The belly skin of a drone's fuselage ends on a 3 mm frame, but overlaps it by only 2.8 mm. A piece beside the frame must widen that bond. X runs aft, Z up, Y sideways from the middle.

- The frame's front face is at X 1,462; the piece is bonded to it.
- The skin is 0.6 mm thick. At a depth d below Z 214, its outer face lies at Y = (140 - 0.2 d) x (1 - (d / 115)^3)^(1/3), on both sides.
- From about Z 210 the skin turns upright into a lap; stay below that.
- Two rails pass over the belly between Y 23 and 31 on each side, with their undersides at Z 107.
- Load: 250 N of shear from the engine bay at 3.8 g.
- Traces of petrol and water.
- 60 a year.

A 2.8 mm strip of adhesive gives a thin skin little hold against peeling. I add an arch that follows the inside of the skin and is bonded flat against the frame. At 5 mm thick it brings the bonded width to 7.8 mm.

The rails limit its depth. Beneath their outer edges the skin leaves about 7 mm, so I make the arch 5 mm deep, which keeps it clear by more than 1 mm. Its outer edge stands 0.15 mm off the skin for the adhesive. The ends stop near Z 205, below the lap.

The arch is some 400 mm long, so 250 N over its 5 mm edge is only about 0.1 MPa. Strength does not call for more metal. It is laser-cut from 5 mm 6061-T6 plate: the profile is flat, and the cut edge is the bonding face.

The model, in CadQuery:

```python
"""Rear belly land. Drawn flat: its x is the fuselage's Y, its y the fuselage's Z, and its z runs aft from X 1,459.45, the middle of its thickness."""

import math
import cadquery as cq

SIDES = (-1, 1)  # left, right
BOND = 0.1  # bond line
HULL_ROWS = [  # x, half width, belly, chine, crown
    (0, 3, 230, 233, 236), (43, 31, 203, 219, 261), (104, 66, 169, 205, 296), (182, 98, 146, 196, 329), (257, 118, 134, 192, 353),
    (350, 132, 123, 190, 366), (440, 138, 113, 189, 371), (630, 140, 108, 187, 376), (880, 140, 105, 186, 379), (1010, 140, 104, 212, 379),
    (1200, 140, 102, 213, 379), (1465, 140, 99, 214, 379), (1525, 138, 106, 216, 379), (1574, 131, 133, 224, 379), (1632, 115, 174, 256, 378),
    (1690, 92, 215, 297, 377), (1748, 62, 256, 338, 375)]
HULL_FULLNESS = 3.0  # below the chine
HULL_LEAN = 0.2
HULL_SKIN = 0.6
LAND = 5
MID_X = 1465  # seam
FRAME_T = 3
FRAME_X = MID_X - FRAME_T  # front face of the rear frame


def steps(a, b, count):
    return [a + (b - a) * k / count for k in range(count + 1)]


def solve(f, a, b):
    """Where f changes its sign between a and b."""
    first = f(a)
    for _ in range(22):
        a, b = (a, (a + b) / 2) if first * f((a + b) / 2) <= 0 else ((a + b) / 2, b)
    return (a + b) / 2


def row_at(rows, at):
    """The row at this station, on curves that pass through the given rows and never overshoot them."""
    def slope(j, i):
        near = rows[max(j - 1, 0):j + 2]
        rates = [(b[i] - a[i]) / (b[0] - a[0]) for a, b in zip(near, near[1:])]
        p, q = rates[0], rates[-1]
        return 2 * p * q / (p + q) if p * q > 0 else 0

    k = max(i for i, r in enumerate(rows[:-1]) if r[0] <= at)
    a, b = rows[k:k + 2]
    h = b[0] - a[0]
    t = (at - a[0]) / h
    return [(1 + 2 * t) * (1 - t) ** 2 * a[i] + t * (1 - t) ** 2 * h * slope(k, i) + t * t * (3 - 2 * t) * b[i] + t * t * (t - 1) * h * slope(k + 1, i)
            for i in range(1, len(a))]


def arch(v, fullness):
    """Half a superellipse from (1, 0) over (0, 1) to (-1, 0)."""
    c, s = math.cos(math.pi * v), math.sin(math.pi * v)
    r = (abs(c) ** fullness + abs(s) ** fullness) ** (-1 / fullness)
    return r * c, r * s


def point(x, v):
    """The fuselage below its chine; v runs from the right chine to the left."""
    width, belly, chine, _ = row_at(HULL_ROWS, x)
    across, up = arch(v, HULL_FULLNESS)
    rise = up * (chine - belly)
    return cq.Vector(x, (width - HULL_LEAN * rise) * across, chine - rise)


def at_height(x, z):
    return solve(lambda v: point(x, v).z - z, 0, 0.5)


def normal(x, v):
    return (point(x + 0.1, v) - point(x - 0.1, v)).cross(point(x, v + 1e-4) - point(x, v - 1e-4)).normalized()


def sunk(x, v, depth):
    """The point of that section which lies this deep under the surface, as drawn flat."""
    p, n = point(x, v), normal(x, v)
    flat = cq.Vector(n.y, n.z, 0)
    return cq.Vector(p.y, p.z, 0) - flat * (depth / flat.dot(flat))


def curve(f, v0, v1, count=20):
    """The points of a spline and its end tangents."""
    step = (v1 - v0) / count
    ends = [(f(v + step / 100) - f(v - step / 100)) * 50 for v in (v0, v1)]
    return [f(v) for v in steps(v0, v1, count)], ends


end = 204  # the height at which it stops, clear of the laps
depth = HULL_SKIN + 1.5 * BOND
land_x = FRAME_X + FRAME_T / 2 - (FRAME_T + LAND + BOND) / 2
x = min((land_x + s * LAND / 2 for s in SIDES), key=lambda x: point(x, at_height(x, end)).y)
v = at_height(x, end)

outer, outer_ends = curve(lambda v: sunk(x, v, depth), v, 1 - v)
inner, inner_ends = curve(lambda v: sunk(x, v, depth + LAND), 1 - v, v)

result = (
    cq.Workplane("XY")
    .spline(outer, tangents=outer_ends, parameters=list(range(len(outer))), scale=False)
    .lineTo(inner[0].x, inner[0].y)
    .spline(inner, tangents=inner_ends, parameters=list(range(len(inner))), scale=False)
    .close()
    .extrude(LAND / 2, both=True)
)
```
